- Clamps a brake hub and a ball bearing's inner ring against a shoulder on a hollow motor shaft. At least 1 kN is wanted.
- Datum: the hub's rear face, 35 mm across. The shaft's thread, 28 x 0.5, goes on for 2.7 mm beyond it.
- An encoder ring with a 34 mm hub is bonded to the shaft afterwards. It rests on this part, and its seat must lie 3 mm from the datum.
- The brake's body surrounds the place with a 36 mm bore and stands 5 mm above the datum, so a tool can only come from the end.
- 3,000 rpm in both directions, with frequent reversals. Dry, closed space.
- 900 needed yearly.

The brake's body leaves no room for a spanner on the outside, so the nut is a plain ring turned by its face: four 1.8 mm holes on a 31.5 mm circle take a pin spanner. They lie in the middle of the 3.5 mm wall, with 0.85 mm on either side.

The outside is 35 mm, which covers the hub and leaves 0.5 mm to the brake. Its height is the 3 mm that the encoder ring asks for, and 2.7 mm of that engage, more than five turns of thread.

C45 is turned, threaded, drilled and blackened. At 6 Nm and a friction of 0.15 the nut clamps with about 1.2 kN. Thread locker holds it against the reversals, and the encoder ring bonded on its face bars its way back.

CAD program (build123d, mm):

```python
"""Large shaft nut. Its z is the drive line's: the datum, the hub's rear face, lies at z = 97.5, and the encoder ring's seat at 100.5."""

import math
from collections import namedtuple
from types import SimpleNamespace
from build123d import *

RATIO, EFFICIENCY = 100, 0.72
BREAK = 0.3


def nonius(reader, pairs, pole, rows, d):
    """An encoder ring. The reader's pole width and the spacing of its two Hall rows fix both tracks, and the reader lies midway over them."""
    master = pairs * pole / math.pi
    return SimpleNamespace(reader=reader, pairs=pairs, pole=pole, d=d, read_radius=master - rows / 2)


def cartridge(**sizes):
    """A joint's drive line. Its z runs from the housing's front face toward the cover; the stations follow from the widths."""
    j = SimpleNamespace(**sizes)
    j.rated = int(j.motor_torque * RATIO * EFFICIENCY)
    j.race_foot = j.front_wall + 0.5
    j.tie_seat = j.front_wall + j.tie_m + 0.5
    j.cup_top = j.cup_foot + j.cup_length
    j.nose = j.cup_top + 0.5
    j.gear_top = j.nose + 1
    j.gear_foot = j.gear_top - j.gear_width
    j.wave_foot = j.cup_top - j.wave_width
    j.shaft_foot = j.cup_top - WAVE_RECESS
    j.spring = j.nose + SEAL_WIDTH + 1
    j.bearing_foot = j.spring + SPRING_HEIGHT
    j.bearing_top = j.bearing_foot + BEARING_WIDTH
    j.collar_top = j.bearing_top + j.end_winding
    j.stator_foot = j.bearing_top - j.winding_well
    j.stator_top = j.stator_foot + j.stator_length
    j.plate_foot = j.stator_top + 0.5
    j.support_top = j.plate_foot + PLATE_PILOT
    j.plate_top = j.plate_foot + PLATE_THICKNESS
    j.rear_foot = j.plate_top - BEARING_WIDTH
    j.control = j.plate_top + j.post_length
    j.drive = j.control + BOARD + BOARD_GAP
    j.track = j.control - READ_GAP
    j.tube_top = j.track - 2
    j.shaft_top = j.track - 2.5
    j.nut_top = j.shaft_top - MOTOR_RING_SEAT
    j.hub_top = j.nut_top - NUT_HEIGHT
    j.nut_thread = j.journal - 2
    j.ring_pilot = j.journal - 3
    j.tail_foot = j.tube_top - OUTPUT_RING_SEAT - RUN_OUT - BEARING_WIDTH
    j.flange_face = -j.gap - j.flange_thickness
    return j


BEARING_WIDTH = 4  # series 67
SEAL_WIDTH = 4
PLATE_THICKNESS, PLATE_PILOT = 5, 1.5
SPRING_HEIGHT = 1
MOTOR_RING_SEAT, OUTPUT_RING_SEAT, RUN_OUT = 3, 5, 1.5
NUT_HEIGHT, NUT_WALL, NUT_PIN = 3, 3.5, 1.8
WAVE_RECESS = 1.5
BOARD = 1.6
BOARD_GAP = 5
READ_GAP = 1.5  # a reader 1 high, and 0.5 of air
LARGE = cartridge(
    name="Large", size=25, motor_torque=1.7, peak=160, seat=85, gap=3, front_wall=5,
    flange="Large output flange", spigot=86, lap=10.5, rim_m=4, rim_count=16, flange_thickness=6, flange_well=62, hub=20, hub_length=16, tube=17, cable_bore=13, sleeve_circle=26,
    race=55, lip_seal=63, rollers=58, roller=6, static_kn=18, ring_top=18, fix_m=4, fix_count=16, fix_circle=75, fix_length=12, guide=(5, 50),
    out_m=4, out_count=12, out_circle=46, out_length=12, out_pin=(4, 12), out_pin_angles=(15, 135, 285), tie_m=4, tie_length=45,
    cup=62.4, cup_foot=16, cup_length=31.5, boss=40, boss_thickness=3, cup_m=6, cup_count=8, cup_circle=30, cup_screw=10,
    gear_pilot=67, gear_width=10, wave_width=10, wave_m=3, wave_circle=24, wave_length=12,
    journal=30, bearing=37, tail=23, magnet_bore=32, stator=76, stator_bore=55, stator_length=30, end_winding=3.5, winding_well=3, shrink=0.08,
    small_m=2.5, brake=62, brake_length=12, brake_m=3, brake_circle=55, brake_screw=12, motor_ring=nonius("iC-MU", pairs=64, pole=1.28, rows=3.6, d=56),
    post_length=17, post_stud=4, post_circle=70, post_flats=4.5, board=84, board_hole=18, bundle=4.2, lead_radius=34.5, lead_slot=15, plug_slot=18, riser=36,
    stacker_at=(22, -9), pegs=(3, 4.7, 7.7), coil_lead=9, socket_angles=(135, 270, 40, -30, 0), socket_reach=(20, 21, 21, 11, 11))
BAND = 1  # how far a countersink's cut runs on above its face


def frame(origin, z, x):
    return Plane(origin, x_dir=x, z_dir=z).location


def half_section(*corners):
    """The sketch of a turned piece from its corners (diameter, z); a third number chamfers that corner."""
    plain = [Vector(c[0] / 2, c[1]) for c in corners]
    points = []
    for k, corner in enumerate(corners):
        neighbours = (plain[k - 1], plain[(k + 1) % len(plain)])
        points += [plain[k] + (n - plain[k]).normalized() * corner[2] for n in neighbours] if len(corner) > 2 else [plain[k]]
    with BuildSketch(Plane.XZ) as sketch:
        Polygon(*points, align=None)
    return sketch.sketch


def spread(count, start=0):
    return [start + 360 * k / count for k in range(count)]


def on_face(circle, angles, z, out=1):
    """Places on a bolt circle; each one's z points out of the face."""
    return [Rot(0, 0, a) * frame((circle / 2, 0, z), (0, 0, out), (1, 0, 0)) for a in angles]


Holes = namedtuple("Holes", "name places d depth through pitch sink reamed flat", defaults=(True, 0, 0, False, False))


def drill(*patterns):
    """Cuts hole patterns in the part being built. A blind thread's core hole goes two pitches deeper."""
    for h in patterns:
        air = BAND if h.sink else 0.1
        mouth = [(h.sink + 2 * air, air), (h.d, (h.d - h.sink) / 2)] if h.sink else [(h.d, air)]
        core = [(h.d - h.pitch, -h.depth), (h.d - h.pitch, -h.depth - 2 * h.pitch)] if h.pitch and not h.through else []
        wall = [*mouth, (h.d, -h.depth), *core]
        hole = Solid.revolve(half_section((0, air), *wall, (0, wall[-1][1])).face(), 360, Axis.Z)
        with Locations(*h.places):
            add(hole, mode=Mode.SUBTRACT)


def shaft_nut_holes(j):
    return [Holes("holes for the pin spanner", on_face(j.nut_thread + NUT_WALL, spread(4), j.nut_top), NUT_PIN, NUT_HEIGHT)]


j = LARGE

d = j.nut_thread + 2 * NUT_WALL
with BuildPart() as nut:
    revolve(half_section((j.nut_thread, j.hub_top), (d, j.hub_top, BREAK), (d, j.nut_top), (j.nut_thread, j.nut_top)), Axis.Z)
    drill(*shaft_nut_holes(j))

result = nut.part
```
